Behind the moving cross beam of a measuring machine runs a sheet-metal tray, in which an energy chain lies. Please design the support that carries the tray from the beam.

Take the beam's upright rear face as the datum. The tray is 103 mm wide, and its middle lies 190 mm behind that face. Its flat bottom is 2 mm thick and rests on the support. Two M5 screws come down through it, 165 and 215 mm from the beam. At one support they also hold the chain's end bracket, and then reach 9 mm below the tray.

Chain, cables and tray weigh about 50 N per support. Allow 300 N at the outer screw for a fitter who leans on the tray. The beam starts and stops many times an hour, so nothing may rattle. Four per machine, 100 a year.

A plain cantilever does this job. I use 40 x 20 flat bar in S235, laid flat, sawn to 245 mm and welded by its end to the beam. That length carries the tray's full width, whose far edge is at 241.5 mm.

With 300 N at 215 mm, the root sees 64.5 N m. The bar's section modulus is 40 x 20² / 6 = 2,667 mm³, so the stress is 24 MPa, and the outer screw drops by about 0.2 mm. A folded sheet bracket could be lighter, but would need a gusset and weld nuts.

The two M5 threads are blind, with 12 mm of full thread for the longest reach of 9 mm. About 5 mm of steel stays under the drill's point, so the underside remains closed and is painted with the beam. Both holes are drilled and tapped in one jig from the welded end, so that all four supports line up under the tray.

The part in CadQuery (millimetres):

```python
"""X tray bracket, drawn upside down: the tray rests on the face at z = 0, and the end at y = 0 is welded to the beam."""

import math
import cadquery as cq

CROSS = 350
TRAY_SCREWS = 50
LANE_OUT = 55
X_LANE_V = 365
X_BRACKET_BAR = (40, 20)
COARSE = {5: 0.8}
POINT = math.tan(math.radians(31))  # height of a drill's point, by its radius


def tapped_hole(size, depth):
    """A blind tapped hole that goes up from the origin, with the drill's core and point."""
    pitch = COARSE[size]
    r = size / 2
    core_r = (size - pitch) / 2
    core_depth = depth + 2 * pitch
    return (
        cq.Workplane("XZ")
        .polyline([
            (0, 0),
            (r, 0),
            (r, depth),
            (core_r, depth),
            (core_r, core_depth),
            (0, core_depth + core_r * POINT),
        ])
        .close()
        .revolve(360, (0, 0), (0, 1))
    )


X_BRACKET_L = X_LANE_V + LANE_OUT - CROSS / 2

bracket = cq.Workplane("XY").box(
    X_BRACKET_BAR[0], X_BRACKET_L, X_BRACKET_BAR[1], centered=(True, False, False)
)
hole = tapped_hole(5, 12)
for side in (-1, 1):
    y = X_LANE_V - CROSS / 2 + side * TRAY_SCREWS / 2
    bracket = bracket.cut(hole.translate((0, y, 0)))

result = bracket
```
